A stacker's moving mast has a rail on each side; we need 200 a year. Heights are from the floor with the mast down, widths from the truck's middle.

The fork carriage climbs inside the rails on rollers of 89.6 diameter with 36 wide treads, two a side, 338 apart. They press on front and rear tracks with 20.9 kN each. The upper one reaches 1,860.

The rail's outer face is at 275, as the fixed columns start at 280. Two roller axles stand on that face at 72 and 367, each with a 24.8 spigot, 15 long. A 30 thick top tie embraces the rail from 1,835 to 1,865. A 12 thick bar crosses behind both rails and is held by M8 × 30 screws at 46 and 82, at a width of 267.5. It must come off, because the carriage enters from below. Keep 25 off the floor.

The carriage loads the rail with a couple of 20.9 kN × 338 mm = 7.1 kN m. Mast channel of 120 × 55 × 15 in S355 takes that at 77 MPa, and its 90 mm opening suits the rollers.

It is sawn 1,845 long, from 30 to 1,875. The upper roller's centre rises above the top tie's underside, so the track has to run on through the tie, and it ends 15 above that centre.

Two 25 mm holes through the web locate the axles' spigots for welding. They lie on the neutral axis, where they cost little strength.

The cross bar's M8 holes are threaded 20 deep into the flange in line with the web, where there is solid steel behind them. Both flanges are tapped, so one piece serves left and right.

The model, in build123d:

```python
"""Inner rail. z = 0 is its lower end, 30 above the floor; x = 0 is its outer face, and +x points to the truck's middle."""

from build123d import *

X, Y, Z = Vector(1, 0, 0), Vector(0, 1, 0), Vector(0, 0, 1)
SIDES = (-1, 1)
CUT = Mode.SUBTRACT
PITCH = {3: 0.5, 4: 0.7, 5: 0.8, 6: 1.0, 8: 1.25, 10: 1.5, 12: 1.75, 16: 2.0}
EDGE_BREAK = 0.5  # ground off the cut edges that a hand meets, before welding and coating
CHANNEL_D = 120
CHANNEL_W = 55
CHANNEL_T = 15
INNER_X = 275
INNER_LOW = 30
RAIL_TOP = 1875
MAST_ROLLER_Z = (72, 367)
STUB_SPIGOT = 25


def at(x=0, y=0, z=0, up=Z, along=None):
    """A place whose z axis points along up."""
    return Plane((x, y, z), x_dir=along or (Y if abs(Vector(up).X) > 0.99 else X), z_dir=up).location


def outline(*corners, on=Plane.XY):
    """A closed outline; a corner with a third value is rounded to that radius."""
    with BuildSketch(on) as shape:
        Polygon(*[c[:2] for c in corners], align=None)
        for c in corners:
            if len(c) > 2:
                fillet(shape.vertices().sort_by_distance((c[0], c[1], 0))[0], c[2])
    return shape.sketch


def turned(*corners):
    """The half section (radius, z) of a round piece."""
    return outline(*corners, on=Plane.XZ)


def boss(d, points, length, way=Z, mode=Mode.ADD):
    """Cylinders of the piece in hand, from these points along way."""
    with Locations(*[at(*p, up=way) for p in points]):
        Cylinder(d / 2, length, align=(Align.CENTER, Align.CENTER, Align.MIN), mode=mode)


def holes(d, points, depth, way=Z):
    boss(d, points, depth, way, CUT)


def blind(m, points, depth, way=Z, pitch=None, deep=None):
    """Blind tapped holes: thread to depth, the tap drill three pitches further, then its point."""
    core, deep = (m - (pitch or PITCH[m])) / 2, deep or depth + 3 * PITCH[m]
    with BuildPart() as tool:
        revolve(turned((0, 0), (m / 2, 0), (m / 2, depth), (core, depth), (core, deep), (0, deep + 0.6 * core)), Axis.Z)
    with Locations(*[at(*p, up=way) for p in points]):
        add(tool.part, mode=CUT)


def cut_edges(plate):
    """The cut edges of both faces of a flat plate, or of both ends of a sawn bar: outline and openings, but not round holes."""
    faces = plate.faces().sort_by(Axis.Z)
    return [edge for face in (faces[0], faces[-1]) for wire in face.wires() if len(wire.edges()) > 1 for edge in wire.edges()]


def channel(length):
    """Mast channel: its back lies at x = 0 and its flanges point to +x."""
    d, inner = CHANNEL_D / 2, CHANNEL_D / 2 - CHANNEL_T
    section = outline((0, -d), (CHANNEL_W, -d), (CHANNEL_W, -inner), (CHANNEL_T, -inner), (CHANNEL_T, inner), (CHANNEL_W, inner), (CHANNEL_W, d), (0, d))
    extrude(section, length, dir=Z)


LOW_TIE_SCREWS, LOW_TIE_THREAD = [(s * (INNER_X - CHANNEL_T / 2), z) for s in SIDES for z in (46, 82)], 20  # in line with the rails' webs


def inner_rail_blank():
    """It runs up through the top tie. Both flanges are tapped for the low tie, so that one piece serves both sides."""
    with BuildPart() as part:
        channel(RAIL_TOP - INNER_LOW)
        holes(STUB_SPIGOT, [(0, 0, z - INNER_LOW) for z in MAST_ROLLER_Z], CHANNEL_T, X)
        for s in SIDES:
            blind(8, [(INNER_X - x, s * CHANNEL_D / 2, z - INNER_LOW) for x, z in LOW_TIE_SCREWS if x > 0], LOW_TIE_THREAD, -s * Y)
    return part.part


blank = inner_rail_blank()
edges = cut_edges

with BuildPart() as part:
    add(blank)
    chamfer(edges(part.part), EDGE_BREAK)

result = part.part
```
